Each finger of a laundry gripper is pulled by a toothed bar behind a cover plate. The origin is the drive gear's axis at the plate's back face; x is the finger's travel, z points to the fingertips.

The gear has module 1, 20 teeth and a 20° pressure angle, and is stainless. Its teeth lie from z = −5.5 to −0.5. A bracket lies below z = −7, but for two legs that reach up to the plate at x = ±13 to ±29, within y = ±8. The hand's shell comes in to y = 15.5 where x = ±40.

The plate is 4 mm thick and can be slotted. In front of it a rail's slider takes up y = ±10. The finger's foot is at z = 13.5. With the finger shut, its two 2.4 mm holes are at x = −20.5 and −11.5, y = 14.5, and a lip on it sets the bar's back at y = 17.

It moves 35 mm toward +x to open, at up to 50 N. Lint and damp. Two a gripper, 600 a year.

The bar has to hang from a finger in front of the plate, so bar and post are one piece, milled from 7075-T6. The post, 14 × 5 mm, passes through a slot in the plate, outside the slider, and ends at the finger's foot with two M2 threads. The gear pulls 16.5 mm below that joint: 50 × 16.5 = 825 N mm, or about 70 N on the loaded screw.

With the finger shut the bar runs from x = −39.5 to 5. The 35 mm of travel then leaves at least 4.5 mm of teeth beyond the gear's axis at both ends.

Behind the post the back is at y = 17, where the finger's lip sets the mesh. Toward the ends it slopes to y = 14, because a straight back would hit the shell. The bar is 5.5 mm high, 0.5 mm clear of the plate. The teeth are cut through the full height, then hard anodised against wear on the steel gear.

CAD program (CadQuery, mm):

```python
"""Rack. Runs behind the rail plate, hung from its finger by the post. Drawn with the finger shut, where a gap faces the pinion.
z counts from the hand's mounting face: the plate's back face, z = 0 in the brief, is at z = 66 here."""

import math
import cadquery as cq

PITCH = {2: 0.4, 2.5: 0.45, 3: 0.5, 4: 0.7, 5: 0.8}
TAP_DRILL = {2: 1.6, 2.5: 2.05, 3: 2.5, 4: 3.3, 5: 4.2}
GAP = 0.5
HAND_FLANGE_T = 6
SPACER_L = 60
RAIL_PLATE_T = 4
MODULE = 1
TEETH = 20
BACKLASH = 0.08
RAIL_SUNK = 0.5
SLIDER_H = 10
RACK_FROM, RACK_TO, RACK_END, RACK_BACK, RACK_H, RACK_GAPS = -39.5, 5, 14, 17, 5.5, range(-13, 2)
RACK_POST = (-23, -9, 12, RACK_BACK)
RACK_SCREWS = (-20.5, -11.5)
RACK_SCREW_Y = 14.5
POST_R = 2
PLATE_Z = HAND_FLANGE_T + SPACER_L
FACE_Z = PLATE_Z + RAIL_PLATE_T
RACK_TOP = PLATE_Z - GAP
RAIL_Z = FACE_Z - RAIL_SUNK
FINGER_Z = RAIL_Z + SLIDER_H
PITCH_R = MODULE * TEETH / 2


def tapped(d, screw_in):
    """A blind thread for a screw that goes so far in, with the tap drill's run-on and point."""
    thread, core = round(screw_in + 2 * PITCH[d], 1), TAP_DRILL[d] / 2
    floor = round(thread + 2 * PITCH[d], 1)
    point = floor + core * math.tan(math.radians(20))
    return (
        cq.Workplane("XZ")
        .polyline([(0, 0), (d / 2, 0), (d / 2, -thread), (core, -thread), (core, -floor), (0, -point)])
        .close()
        .revolve(360, (0, 0), (0, 1))
    )


def block(x0, x1, y0, y1, z0, z1, r):
    """A box between these faces, its upright edges rounded."""
    return (
        cq.Workplane("XY", origin=(x0, y0, z0))
        .box(x1 - x0, y1 - y0, z1 - z0, centered=False)
        .edges("|Z")
        .fillet(r)
    )


teeth = True

flank, half = math.tan(math.radians(20)), (math.pi * MODULE / 2 + BACKLASH) / 2
tip, root, (x0, x1, _, _) = PITCH_R - MODULE, PITCH_R + 1.25 * MODULE, RACK_POST

rack = (
    cq.Workplane("XY", origin=(0, 0, RACK_TOP))
    .polyline([(RACK_FROM, tip), (RACK_TO, tip), (RACK_TO, RACK_END), (x1, RACK_BACK), (x0, RACK_BACK), (RACK_FROM, RACK_END)])
    .close()
    .extrude(-RACK_H)
    .union(block(*RACK_POST, RACK_TOP, FINGER_Z, r=POST_R))
)

if teeth:
    gap = (
        cq.Workplane("XY", origin=(0, 0, RACK_TOP))
        .polyline([(side * (half + flank * (PITCH_R - y)), y) for side, y in ((-1, tip), (1, tip), (1, root), (-1, root))])
        .close()
        .extrude(-RACK_H)
    )
    for k in RACK_GAPS:
        rack = rack.cut(gap.translate((k * math.pi * MODULE, 0, 0)))

for x in RACK_SCREWS:
    rack = rack.cut(tapped(2, 5).translate((x, RACK_SCREW_Y, FINGER_Z)))

result = rack
```
